Lips and tongue glide along this piece, which leads the breath from twelve holes into a harmonica's slide valve. Datum: the centre of the flat guide below it, 139 × 13.5 mm.

- The guide has pairs of 4 mm square windows at y = ±3.1, 9.5 mm apart from x = −52.25 to 52.25. Each hole serves one pair, sealed from its neighbours.
- Only two screws hold it, at x = ±61.25: M2.5 × 16, countersunk, heads Ø4.7, at most 25 N each. Their nuts lie 4.8 to 9.8 mm below the guide's back.
- Ø3.5 tubes around the screws stand 1.5 mm proud.
- A 0.9 mm spring tip at y = 4.7 sweeps x = −63.5 to −58.5, up to 1.1 mm proud.
- Height: 5.8 mm at most.
- No lead may be added; saliva and daily wiping.
- 5,000 a year.

The seal must hold in the middle, 61 mm from either screw, where a flat bar would hardly press. So the bar is a leaf spring: its sealing face is milled to a shallow curve with the ends 0.3 mm off the guide, and the screws pull it flat. I estimate 20 to 25 N a screw, to be tested.

C260 brass is springy, has no added lead and polishes well. Half-moon bar is sawn and milled, then silver-plated for the lips. At 5.8 mm high, with the heads sunk 0.3 mm below the crown, the screws reach right through their nuts.

The holes are 7.2 mm, with 0.2 mm chamfers for the tongue. Below each, a pocket of 8 × 10 mm, 2.2 mm deep in the middle of the bar and 2 mm at the outermost holes, joins the two windows and leaves 1.5 mm walls between neighbours. Recesses clear the tubes, and a groove clears the spring's tip: they are cut to 2 and 1.8 mm above the middle of the sealing face, which leaves them 1.75 and 1.55 mm deep from the milled curve. The ends are rounded for the cheeks.

The model, in CadQuery:

```python
"""Mouthpiece. A half-moon bar with rounded ends. It is a leaf spring, drawn free: the screws' last half turn pulls it flat."""

from math import cos, radians, tan
import cadquery as cq

LENGTH = 139
DEPTH = 29
HOLES, PITCH = 12, 9.5
CHAMBER_W = 8
CHAMBER_R = 2.1
TRAVEL = PITCH / 2
BACKING_T = 0.8
SLIDE_T = 0.6
SLIDE_Z = DEPTH + BACKING_T
MOUTH_H, MOUTH_R, MOUTH_HOLE, HOLE_CHAMFER = 5.8, 7.1, 7.2, 0.2
MOUTH_BOW = 0.3  # its ends stand so far off the guide until the screws pull them down; it then presses the stack evenly along all holes
END_X, END_R, HIP_R = 62, 8.5, 1  # where the ends start to round off, their radius, their blend into the sides
POCKET_W, POCKET_H, GROOVE_W, GROOVE_H = 10, 2.2, 1.5, 1.8  # under the mouthpiece
SCREW_X, SCREW_SUNK = 61.25, 0.3
SCREW_HEAD = 4.7
SCREW_RIM = 0.4
SCREW_HOLE = 2.7
SCREW_SEAT = 5
SEAT_Z = MOUTH_H - SCREW_SUNK - SCREW_RIM + (SCREW_SEAT - SCREW_HEAD) / 2
BUMPER_HOLE = 3.7
BUMPER_SEAT = 2
COIL_R = 2.3
LEG_LEAN = 9.5
POST = (-57, 6.3)
LEG_Y = 4.7
LEG_SLOT_L = 7.5
LEG_X = POST[0] - COIL_R / cos(radians(LEG_LEAN)) - (SLIDE_Z + SLIDE_T / 2 - POST[1]) * tan(radians(LEG_LEAN))
LEG_SLOT = (LEG_X + TRAVEL / 2, LEG_Y)


def bow(x):
    """How far the free mouthpiece stands off the guide: the line to which an even pressure bends it."""
    share = 2 * x / LENGTH
    return MOUTH_BOW * (6 * share ** 2 - share ** 4) / 5


mouth = (
    cq.Workplane("XZ", origin=(0, 0, MOUTH_H - END_R))
    .slot2D(2 * END_X + 2 * END_R + 0.02, 2 * END_R + 0.02)
    .extrude(MOUTH_R, both=True)
    .intersect(
        cq.Workplane("YZ", origin=(0, 0, MOUTH_H - MOUTH_R))
        .circle(MOUTH_R)
        .extrude(LENGTH / 2 + 1, both=True)
    )
    .intersect(
        cq.Workplane("XY", origin=(0, 0, -0.5))
        .box(LENGTH + 10, 2 * MOUTH_R + 2, MOUTH_H + 2, centered=(True, True, False))
    )
)

# countersunk screw holes, open above the seat
screw = (
    cq.Workplane("XZ")
    .polyline([
        (0, -1),
        (SCREW_HOLE / 2, -1),
        (SCREW_HOLE / 2, SEAT_Z - (SCREW_SEAT - SCREW_HOLE) / 2),
        (SCREW_SEAT / 2, SEAT_Z),
        (SCREW_SEAT / 2, MOUTH_H + 1),
        (0, MOUTH_H + 1),
    ])
    .close()
    .revolve(360, (0, 0, 0), (0, 1, 0))
)
for x in (-SCREW_X, SCREW_X):
    mouth = mouth.cut(screw.translate((x, 0, 0)))

mouth = (
    mouth.edges()
    .filter(lambda e: abs(e.Center().x) > END_X and abs(e.Center().y) > SCREW_SEAT / 2 and e.Center().z > 1)
    .fillet(HIP_R)
)

# the bow is milled into its sealing face, not pressed
mouth = mouth.intersect(
    cq.Workplane("XZ")
    .spline([(x, bow(x)) for x in (LENGTH * i / 8 for i in range(-4, 5))])
    .lineTo(LENGTH / 2, MOUTH_H + 1)
    .lineTo(-LENGTH / 2, MOUTH_H + 1)
    .close()
    .extrude(MOUTH_R + 1, both=True)
)

bumpers = cq.Workplane("XY").rarray(2 * SCREW_X, 1, 2, 1).circle(BUMPER_HOLE / 2).extrude(BUMPER_SEAT)
pockets = (  # each pocket spans both rows of windows
    cq.Workplane("XY")
    .rarray(PITCH, 1, HOLES, 1)
    .rect(CHAMBER_W, POCKET_W)
    .extrude(POCKET_H)
    .edges("|Z")
    .fillet(CHAMBER_R)
)
groove = (  # room for the spring's tip
    cq.Workplane("XY")
    .pushPoints([LEG_SLOT])
    .slot2D(LEG_SLOT_L, GROOVE_W)
    .extrude(GROOVE_H)
)
holes = cq.Workplane("XY").rarray(PITCH, 1, HOLES, 1).circle(MOUTH_HOLE / 2).extrude(MOUTH_H + 1)

mouth = (
    mouth.cut(bumpers)
    .cut(pockets)
    .cut(groove)
    .cut(holes)
    .edges()
    .filter(lambda e: e.BoundingBox().zmin > POCKET_H + 1 and abs(e.Center().x) < HOLES * PITCH / 2)
    .chamfer(HOLE_CHAMFER)  # easy on lips and tongue
)

result = mouth
```
